Inner link of a SCARA robot. Datum: shoulder axis and underside; x points away from the elbow.

- Shoulder hub below, 126 mm across: spigot 44 mm, 2.7 high; cable sleeve 27 mm; twelve M4, two M3 keeper screws and a 4 mm dowel on 57 mm.
- Elbow hub on top at x −475, 109 mm across: spigot 34 mm, 2.7 high; sleeve 19.6 mm; eight M4, two M3 keeper screws and a 4 mm dowel on 46 mm.
- The two hub seats are parallel, 63 mm apart.
- A 12 mm stop pin through the underside at x −72 takes 20 kN sideways in a crash. A steel plate inside holds it, on two countersunk M5 from below, 32 mm apart. A stop block on top at x −408 takes 6 kN.
- The tool, 800 mm from the shoulder, pushes or pulls 180 N vertically.
- A 12 mm cable bundle runs inside, bows 30 mm to either side, and is clipped at x −260. Fitters must reach the clip and both sets of hub screws.
- Both ends get covers.
- Mill travel 650 mm; 400 a year.

Stiffness between two parallel seats calls for a closed box. At 400 a year an extrusion die pays, and it gives that box without a core. The section is 130 × 63 mm in 6063-T6, sawn to 580 mm.

Top and bottom are 8 mm thick, enough to seat the hubs and to tap M4 and M5. The middle cell, 102 × 47 mm, leaves room for the bowed bundle. Small cells lighten the side walls, and the solid corners beside them take the end covers' M4 threads. Uncut, the beam lets the tool sag about 0.23 mm under 180 N.

The extrusion has 0.5 mm extra on both faces, which is milled off to make the seats flat and parallel.

Each hub is screwed from inside, so each has an opening opposite: 96 mm round above the shoulder, and 92 × 62 mm below the elbow. A third, 100 × 44 mm with a 3 mm deep ledge for a flush lid, gives access to the clip.

The part in FreeCAD (millimetres):

```python
"""Inner arm."""

import math
import FreeCAD as App
import Part
from FreeCAD import Vector

INNER_LINK = 475  # shoulder to elbow
PITCH = {3: 0.5, 4: 0.7, 5: 0.8, 6: 1, 8: 1.25, 10: 1.5}  # ISO 261 coarse threads
CLEAR = {3: 3.4, 4: 4.5, 5: 5.5, 6: 6.6, 10: 11}  # ISO 273 clearance holes
COUNTERSINK = {m: 2.24 * m for m in (3, 5)}  # for ISO 10642 heads
RUN_OUT = 2  # pitches that a blind hole is drilled past its thread
LEAD_IN = 0.5  # chamfer on spigots, bores and outer edges
DOWEL_D = 4
DOWEL_SLIP = 4.02


def polar(radius, degrees):
    return radius * math.cos(math.radians(degrees)), radius * math.sin(math.radians(degrees))


def bolt_circle(d, count, start=0):
    return [polar(d / 2, start + k * 360 / count) for k in range(count)]


def corners(dx, dy, x=0, y=0):
    return [(x + i * dx / 2, y + j * dy / 2) for i, j in ((1, 1), (-1, 1), (-1, -1), (1, -1))]


def both_sides(*spots):
    return [(x, side * y) for x, y in spots for side in (1, -1)]


J1 = dict(output_bolts=bolt_circle(57, 12), pin=polar(57 / 2, 45), keepers=bolt_circle(57, 2, 135))
J2 = dict(output_bolts=bolt_circle(46, 8), pin=polar(46 / 2, 67.5), keepers=bolt_circle(46, 2, 157.5))
STOP_R = 72
STOP_PIN_D = 12
STOP_PLATE_SCREWS = both_sides((0, 16))
HUB_SPIGOT_H = 3
SHOULDER_HUB = dict(spigot_d=44, sleeve_d=27)
ELBOW_HUB = dict(spigot_d=34, sleeve_d=19.6)
SLEEVE_PLAY = 0.2
ARM_W, ARM_H, ARM_EDGE = 130, 63, 4
ARM_FROM, ARM_TO = -520, 60
ARM_STOCK = 0.5  # milled off both faces of the extrusion, so that the hubs' seats are flat and parallel
ARM_SKIN, ARM_CELL_W, ARM_CELL_CORNER = 8, 102, 4  # the extrusion's middle cell
SIDE_CELL_W, SIDE_CELL_H, SIDE_CELL_Y, SIDE_CELL_CORNER = 6, 34, 57.5, 2
END_SCREWS, END_THREAD = corners(115, 48), 10
TOP_OPENING_D = 96
TOP_CAP_SCREWS = bolt_circle(108, 4, 45)
LOW_CAP_X = -458
LOW_CAP_SCREWS = corners(94, 66)
LOW_OPENING_L, LOW_OPENING_W, LOW_OPENING_CORNER = 92, 62, 14
LID_L = 124
LID_W = 68
LID_T = 3
LID_CORNER = 8
LID_X = -260
LID_PAD_L = 100
LID_PAD_W = 44
LID_SCREWS = corners(112, 56)
ELBOW_STOP = dict(m=5, screws=both_sides(polar(67, 5.5)))
CENTRE = [(0, 0)]


def disc(d, z0, z1, at=CENTRE):
    """A round step or bore between two heights, at each of the spots."""
    return Part.makeCompound([Part.makeCylinder(d / 2, abs(z1 - z0), Vector(x, y, min(z0, z1))) for x, y in at])


def tap_holes(shape, placement, spots, m, z, deep):
    """Blind threads from the face at z; deep is negative downward."""
    thread = disc(m, z, z + deep, spots)
    drill = disc(m - PITCH[m], z, z + deep + math.copysign(RUN_OUT * PITCH[m], deep), spots)
    for tool in (thread, drill):
        tool.Placement = placement
        shape = shape.cut(tool)
    return shape


def countersunk_holes(shape, spots, m, thick):
    """Clearance holes, countersunk in the underside."""
    r = COUNTERSINK[m] / 2
    heads = Part.makeCompound([Part.makeCone(r, 0, r, Vector(x, y, 0)) for x, y in spots])
    return shape.cut(disc(CLEAR[m], 0, thick, spots)).cut(heads)


def rims(shape, z, length, width, x=0):
    """The edges at height z around an opening of this length and width."""
    return [e for e in shape.Edges
            if all(abs(v.Z - z) < 1e-3 and abs(v.X - x) < length / 2 + 1e-3 and abs(v.Y) < width / 2 + 1e-3
                   for v in e.Vertexes)]


def rounded(length, width, corner, z=0, x=0, y=0):
    centres = corners(length - 2 * corner, width - 2 * corner, x, y)
    arcs = [Part.makeCircle(corner, Vector(cx, cy, z), Vector(0, 0, 1), 90 * k, 90 * k + 90)
            for k, (cx, cy) in enumerate(centres)]
    outline = []
    for arc, following in zip(arcs, arcs[1:] + arcs[:1]):
        outline += [arc, Part.makeLine(arc.Vertexes[-1].Point, following.Vertexes[0].Point)]
    return Part.Face(Part.Wire(outline))


def at_elbow(spots):
    """The elbow's hub and reducer stand upside down on the arm."""
    return [(x - INNER_LINK, -y) for x, y in spots]


ARM_AXIS = App.Placement(Vector(0, 0, ARM_H / 2), App.Rotation(Vector(1, 1, 1), 120))  # x along Y, y along Z, z along X
ARM_LID_SCREWS = [(LID_X + x, y) for x, y in LID_SCREWS]
ARM_STOP_SCREWS = [(x - STOP_R, y) for x, y in STOP_PLATE_SCREWS]
ARM_LOW_SCREWS = [(LOW_CAP_X + x, y) for x, y in LOW_CAP_SCREWS]


def arm_section(z):
    section = rounded(ARM_W, ARM_H + 2 * ARM_STOCK, ARM_EDGE, z)
    section = section.cut(rounded(ARM_CELL_W, ARM_H - 2 * ARM_SKIN, ARM_CELL_CORNER, z))
    for x in (SIDE_CELL_Y, -SIDE_CELL_Y):
        section = section.cut(rounded(SIDE_CELL_W, SIDE_CELL_H, SIDE_CELL_CORNER, z, x))
    return section


arm = arm_section(ARM_FROM).extrude(Vector(0, 0, ARM_TO - ARM_FROM))
arm.Placement = ARM_AXIS

# mills both faces and breaks the sawn ends above and below
side = Part.Face(Part.makePolygon([Vector(x, -ARM_W, z) for x, z in (
    (ARM_FROM + LEAD_IN, 0), (ARM_TO - LEAD_IN, 0),
    (ARM_TO, LEAD_IN), (ARM_TO, ARM_H - LEAD_IN),
    (ARM_TO - LEAD_IN, ARM_H), (ARM_FROM + LEAD_IN, ARM_H),
    (ARM_FROM, ARM_H - LEAD_IN), (ARM_FROM, LEAD_IN),
    (ARM_FROM + LEAD_IN, 0))]))
arm = arm.common(side.extrude(Vector(0, 2 * ARM_W, 0)))

for hub, spot, face, inward in ((SHOULDER_HUB, CENTRE, 0, 1), (ELBOW_HUB, at_elbow(CENTRE), ARM_H, -1)):
    spigot_d = hub["spigot_d"]
    arm = arm.cut(disc(spigot_d, face, face + inward * HUB_SPIGOT_H, spot))
    arm = arm.cut(disc(hub["sleeve_d"] + SLEEVE_PLAY, face, face + inward * ARM_SKIN, spot))
    arm = arm.makeChamfer(LEAD_IN, rims(arm, face, spigot_d, spigot_d, spot[0][0]))

for unit, place, z in ((J1, list, 0), (J2, at_elbow, ARM_H - ARM_SKIN)):
    arm = arm.cut(disc(CLEAR[4], z, z + ARM_SKIN, place(unit["output_bolts"])))
    arm = arm.cut(disc(CLEAR[3], z, z + ARM_SKIN, place(unit["keepers"])))
    arm = arm.cut(disc(DOWEL_SLIP, z, z + ARM_SKIN, place([unit["pin"]])))
arm = arm.cut(disc(STOP_PIN_D + DOWEL_SLIP - DOWEL_D, 0, ARM_SKIN, [(-STOP_R, 0)]))

arm = arm.cut(disc(TOP_OPENING_D, ARM_H / 2, ARM_H))
arm = arm.makeChamfer(LEAD_IN, rims(arm, ARM_H, TOP_OPENING_D, TOP_OPENING_D))

low_opening = rounded(LOW_OPENING_L, LOW_OPENING_W, LOW_OPENING_CORNER, x=LOW_CAP_X)
arm = arm.cut(low_opening.extrude(Vector(0, 0, ARM_H / 2)))
arm = arm.makeChamfer(LEAD_IN, rims(arm, 0, LOW_OPENING_L, LOW_OPENING_W, LOW_CAP_X))
arm = arm.cut(disc(4, ARM_H - ARM_SKIN, ARM_H, TOP_CAP_SCREWS))
arm = arm.cut(disc(4, 0, ARM_SKIN, ARM_LOW_SCREWS))

arm = arm.cut(rounded(LID_L, LID_W, LID_CORNER, x=LID_X).extrude(Vector(0, 0, LID_T)))
arm = arm.makeChamfer(LEAD_IN, rims(arm, 0, LID_L, LID_W, LID_X))
arm = arm.cut(rounded(LID_PAD_L, LID_PAD_W, LID_CORNER, x=LID_X).extrude(Vector(0, 0, ARM_H / 2)))
arm = arm.makeChamfer(LEAD_IN, rims(arm, LID_T, LID_PAD_L, LID_PAD_W, LID_X))
arm = arm.cut(disc(3, 0, ARM_SKIN, ARM_LID_SCREWS))

arm = arm.cut(disc(ELBOW_STOP["m"], ARM_H - ARM_SKIN, ARM_H, at_elbow(ELBOW_STOP["screws"])))
arm = countersunk_holes(arm, ARM_STOP_SCREWS, 5, ARM_SKIN)
arm = tap_holes(arm, ARM_AXIS, END_SCREWS, 4, ARM_TO, -END_THREAD)
arm = tap_holes(arm, ARM_AXIS, END_SCREWS, 4, ARM_FROM, END_THREAD)

result = arm
Part.show(result)
```
